- Job: holds a foam fender ring on the lifting yoke of an underwater vehicle, where it may meet the ship's side.
- Datum: the flat face that the ring lies on.
- Ring: closed-cell foam, 160 mm across, 50 mm thick, with a 62 mm bore. Its edges are rounded, by 4 mm at the bore.
- An M8 socket-head bolt on the ring's axis, with a washer 1.6 mm thick under its head, runs through the yoke to a locking nut behind.
- Nothing may stand more than 10 mm above the ring, and no metal may touch the ship's paint, even when the foam gives by 15 mm.
- A snagged rope may pull the ring outward with 300 N.
- Wet, salty and sunny; six a year.

A plain washer would hold the ring but leave a steel head where the ship touches. I make a cup instead: its rim lies on the ring, and the bolt's head sits deep inside.

The rim is 78 mm across and 6 mm thick. Outside the ring's rounded bore it bears on a band about 4 mm wide, some 930 mm², so 300 N presses on the foam with 0.3 MPa. The cup is 60 mm across, which centres the ring with 2 mm of play.

The cup reaches 30 mm into the ring, and its floor, 8 mm thick, stays 20 mm off the yoke. When the ship presses on it, cup and foam can sink together. The bolt's head starts about 18 mm below the rim, so it is still covered when the foam has given 15 mm.

Turned from acetal rod in two chuckings, it needs no tooling. The outer edges are chamfered 2 mm, so ropes slide off.

CAD program (build123d, mm):

```python
"""Fender keeper. A cup that holds the ring down; the bolt's head lies inside it.
z = 0 is the underside of the rim, 50 mm out from the face that the ring lies on; +z points away from the yoke."""

from build123d import *

CLEAR = {3: 3.4, 4: 4.5, 5: 5.5, 6: 6.6, 8: 9, 12: 13}
FENDER_BORE = 62
KEEPER_D, KEEPER_FLANGE, KEEPER_L, KEEPER_FLOOR = 78, 6, 30, 8
Z = Vector(0, 0, 1)
UP = (Align.CENTER, Align.CENTER, Align.MIN)


def rims(builder, z, diameter=None):
    """The round edges about the z axis at that height."""
    edges = builder.edges().filter_by(GeomType.CIRCLE).filter_by(lambda e: (e.arc_center - Z * z).length < 1e-4)
    return edges.filter_by(lambda e: diameter is None or abs(2 * e.radius - diameter) < 1e-4)


def step(diameter, z0, z1, mode=Mode.ADD):
    """One diameter of a turned piece, between two heights."""
    with Locations((0, 0, z0)):
        Cylinder(diameter / 2, z1 - z0, align=UP, mode=mode)


with BuildPart() as keeper:
    step(KEEPER_D, 0, KEEPER_FLANGE)
    step(FENDER_BORE - 2, -KEEPER_L, 0)
    chamfer(rims(keeper, KEEPER_FLANGE) + rims(keeper, -KEEPER_L), 2)
    step(FENDER_BORE - 14, KEEPER_FLOOR - KEEPER_L, KEEPER_FLANGE, Mode.SUBTRACT)
    Hole(CLEAR[8] / 2)

result = keeper.part
```
